Two power clamps sit side by side on a channel beam and must be movable along it. The beam is 126 wide with a way 114 wide and 28 deep between its flanges, and a row of 9 mm holes at 25 pitch, 14 below the tips. With x = 0 midway between two row holes and y across the beam, the clamps centre on x = 47.5 and −24.5. Each has M8 screws on 30 x 32, and a 12 mm plate between carries their four 8 mm dowels at y = 0, x = 62.5, 32.5, −9.5 and −39.5. Air lines rise under each clamp near y = 34 or −34, and through the 24 mm gap between them. Each clamp exerts 160 N m about x, in opposite senses. The same piece, turned half round, serves both ends of the beam: twelve a year.

The seat has to locate as well as hold, so it is milled from S235 block: a 10 mm plate, 140 x 136, that rests on the flange tips, with two tabs reaching 26 into the way. The tabs measure 113.9 over their outsides, 0.1 less than the way. Each has two M8 threads 75 apart, three steps of the row, for screws from outside.

Of the four dowels only two locate: x = 62.5 in a reamed hole, x = −39.5 in a slot 8.05 wide. The others stand in 9 mm holes, so four pins never fight.

Each clamp position has windows at both y = 34 and −34, because the seat is also used turned round. A 22 x 54 slot serves the gap. There the opposed torques give about 160,000 / (82 × 10² / 3) = 59 MPa, with tabs and upper plate ignored.

The part in OpenSCAD (millimetres):

```openscad
// Clamp seat. Of the clamp plate's four dowels, the outboard one goes into a reamed hole, the inboard one into a slot, and the two between stand free.

$fn = 96;
eps = 0.01;

SIDES = [-1, 1]; // left, right
THREAD = 8;
CLEARANCE = 9;
LEAD_IN = 0.5;
BEAM_W = 126;
WAY_W = 114;
ROW_PITCH = 25;
ROW_EDGE = 14;
OUTER_X = 485;
INNER_X = 413;
CLAMP_HOLES = [30, 32];
SEAT_X = 437.5;
SEAT_W = 140;
SEAT_T = 10;
SEAT_BOLT_PITCH = 3 * ROW_PITCH;
SEAT_CORNER = 17.5;
SEAT_L = 136;
TAB_T = 10;
TAB_H = 26;
TAB_PLAY = 0.1;
SEAT_SLOT = [22, 54, 8];
DOWEL = 8;
DOWEL_SLOT = [10, 8.05]; // long and wide; it clocks the clamp plate on its seat
LINE_WINDOW = [22, 24, 5]; // each clamp's own lines come up under its head
LINE_WINDOW_Y = 34;
PAIR_X = (OUTER_X + INNER_X) / 2;

SEAT_CLAMPS = [INNER_X - SEAT_X, OUTER_X - SEAT_X];
SEAT_SCREW_SPOTS = [for (x = SEAT_CLAMPS, i = SIDES, j = SIDES)
    [x + i * CLAMP_HOLES[0] / 2, j * CLAMP_HOLES[1] / 2]];
SEAT_DOWEL_SPOTS = [for (x = SEAT_CLAMPS, s = SIDES) [x + s * CLAMP_HOLES[0] / 2, 0]]; // inboard to outboard
SEAT_SLOT_SPOT = SEAT_DOWEL_SPOTS[0];
SEAT_FREE_SPOTS = [SEAT_DOWEL_SPOTS[1], SEAT_DOWEL_SPOTS[2]];
SEAT_PILOT_SPOT = SEAT_DOWEL_SPOTS[3];
TAB_Y = (WAY_W - TAB_PLAY) / 2;

// Holes go down from z = 0.
module drilled(d, depth) {
    translate([0, 0, -depth - eps])
        cylinder(d = d, h = depth + 2 * eps);
}

module lead_in(d) {
    translate([0, 0, -LEAD_IN])
        cylinder(r1 = d / 2, r2 = d / 2 + LEAD_IN + eps, h = LEAD_IN + eps);
}

module reamed(d, depth) {
    drilled(d, depth);
    lead_in(d);
}

// size is [length, width, corner radius]
module rounded_rectangle(size) {
    offset(r = size[2])
        square([size[0] - 2 * size[2], size[1] - 2 * size[2]], center = true);
}

module seat_outline() {
    w = SEAT_W / 2;
    l = SEAT_L / 2;
    ear = BEAM_W / 2;
    polygon([
        [w, -ear], [w, ear], [w - SEAT_CORNER, l], [SEAT_CORNER - w, l],
        [-w, ear], [-w, -ear], [SEAT_CORNER - w, -l], [w - SEAT_CORNER, -l]
    ]);
}

// The arms' tubes and leads pass here, between the two clamps.
module seat_slot() {
    translate([PAIR_X - SEAT_X, 0])
        rounded_rectangle(SEAT_SLOT);
}

// Each clamp uses the one under its head; one seat serves left and right.
module seat_windows() {
    for (x = SEAT_CLAMPS, s = SIDES)
        translate([x, s * LINE_WINDOW_Y])
            rounded_rectangle(LINE_WINDOW);
}

module dowel_slot_ends() {
    for (s = SIDES)
        translate([s * (DOWEL_SLOT[0] - DOWEL_SLOT[1]) / 2, 0, 0])
            children();
}

// It lies along the row of dowels.
module dowel_slot(depth) {
    hull() dowel_slot_ends() drilled(DOWEL_SLOT[1], depth);
    hull() dowel_slot_ends() lead_in(DOWEL_SLOT[1]);
}

// The tab on the +y side, with both its lower long edges chamfered.
module tab() {
    c = 2 * LEAD_IN;
    inner = TAB_Y - TAB_T;
    rotate([90, 0, 90])
        linear_extrude(SEAT_W, center = true)
            polygon([
                [inner, eps], [inner, c - TAB_H], [inner + c, -TAB_H],
                [TAB_Y - c, -TAB_H], [TAB_Y, c - TAB_H], [TAB_Y, eps]
            ]);
}

difference() {
    union() {
        linear_extrude(SEAT_T) seat_outline();
        tab();
        mirror([0, 1, 0]) tab();
    }

    translate([0, 0, -eps])
        linear_extrude(SEAT_T + 2 * eps) {
            seat_windows();
            seat_slot();
        }

    translate([0, 0, SEAT_T]) {
        for (p = SEAT_SCREW_SPOTS)
            translate(p) drilled(CLEARANCE, SEAT_T);
        translate(SEAT_SLOT_SPOT) dowel_slot(SEAT_T);
        translate(SEAT_PILOT_SPOT) reamed(DOWEL, SEAT_T);
        for (p = SEAT_FREE_SPOTS)
            translate(p) drilled(CLEARANCE, SEAT_T);
    }

    for (s = SIDES, k = SIDES)
        translate([k * SEAT_BOLT_PITCH / 2, s * TAB_Y, -ROW_EDGE])
            rotate([-s * 90, 0, 0])
                drilled(THREAD, TAB_T);
}
```
